An electronics case on a drone's arm has a flat metal lid. This part keeps rain and dust out between them.

1. Case rim: 104 by 58 mm outside, corner radius 6 mm, 3 mm wide.
2. Four round bosses, 9 mm across, join the rim at x = ±47, y = ±24 from the case's centre. On each stands a 5 mm collar, 1 mm high, with a screw through it.
3. The lid covers the whole rim and stops on the collars.
4. A 96 by 50 mm circuit board, its corners cut away round the bosses, hangs from the lid inside the rim. Nothing may project inward past rim and bosses.
5. The lid comes off for repair.
6. 400 a year.

The collars fix the closed gap at 1 mm, so the gasket's thickness alone sets how hard it is squeezed. I take 1.5 mm closed-cell foam: it closes by a third, enough to follow a printed rim, and soft enough for four screws to press along the sides between them. Closed cells don't soak up water.

The outline is that of the rim and its bosses, 3 mm wide along the sides. It stops at the rim's inner edge, which leaves the board its 1 mm of room.

Round each collar is a 5.2 mm hole. The 0.1 mm of clearance keeps foam from being trapped on top of the collar, where it would hold the lid up. The holes also locate the gasket while the lid goes on.

It is cut by laser from sheet in one piece, so there is no joint in the ring to leak.

The model, in build123d:

```python
"""Lid gasket."""

from build123d import *

ESC_L = 104
ESC_W = 58
ESC_CORNER = 6
ESC_SCREWS, ESC_BOSS_R = [(x, y) for x in (-47, 47) for y in (-24, 24)], 4.5
ESC_RIM = 3
GASKET_T = 1.5
ESC_COLLAR_D = 5


def case_room():
    with BuildSketch() as room:
        Rectangle(ESC_L - 2 * ESC_RIM, ESC_W - 2 * ESC_RIM)
        with Locations(*ESC_SCREWS):
            Circle(ESC_BOSS_R, mode=Mode.SUBTRACT)
    return room.sketch


with BuildPart() as gasket:
    with BuildSketch():
        RectangleRounded(ESC_L, ESC_W, ESC_CORNER)
        add(case_room(), mode=Mode.SUBTRACT)
        with Locations(*ESC_SCREWS):
            Circle(ESC_COLLAR_D / 2 + 0.1, mode=Mode.SUBTRACT)
    extrude(amount=GASKET_T)

result = gasket.part
```
